- Joins two carbon tubes end to end inside a drone's outer wing, where the spar steps down in size.
- Inner tube: 30 outside, 26.2 bore. Its outboard end is the datum.
- Outer tube: 18 outside, parallel to the first, with its axis 3 lower; it must reach well into the larger tube.
- A 26 mm wing joiner is plugged into the larger tube from the other side at each rigging. It comes to within 105 of the datum.
- Bending at the datum: 51 N m in a 3 g turn.
- Permanent joint; parts are threaded together from outboard.
- Quantity: 200 a year.

The outer tube must sit 3 off centre in the larger one, so the bush is a plug with an eccentric bore. Printing in PA12 makes that as easily as a plain one.

The plug is 26.0 across for the 26.2 bore, and its own bore is 18.2. That leaves a glue line of 0.1 all round both. On the thin side 0.9 of wall remains, which is enough because the wall is only squeezed between two tubes.

Length carries the bending. Over 90 mm the peak pressure is 6 x 51,000 / (18 x 90²) = 2.1 MPa, low for nylon and glue. The plug still ends 15 short of the wing joiner.

A collar 30 across and 2 thick stops on the tube's end and sets the depth without measuring. A 0.4 chamfer at the other end leads the plug in.

CAD program (CadQuery, mm):

```python
"""Spar bush. Its collar stops on the larger tube's outboard end, the datum, which lies at z = 90; z points outboard and x down."""

import cadquery as cq

SPAR_Z = 13
SPAR_D = 30
SPAR_BORE = 26.2
BUSH_L = 90
OUTER_SPAR_Z = 10
OUTER_SPAR_D = 18

bush = (
    cq.Workplane("XY")
    .circle(SPAR_BORE / 2 - 0.1)
    .extrude(BUSH_L)
    .faces("<Z")
    .edges()
    .chamfer(0.4)
    .faces(">Z")
    .workplane(origin=(0, 0, 0))
    .circle(SPAR_D / 2)
    .extrude(2)
    .faces(">Z")
    .workplane(origin=(SPAR_Z - OUTER_SPAR_Z, 0, 0))
    .hole(OUTER_SPAR_D + 0.2)
)

result = bush
```
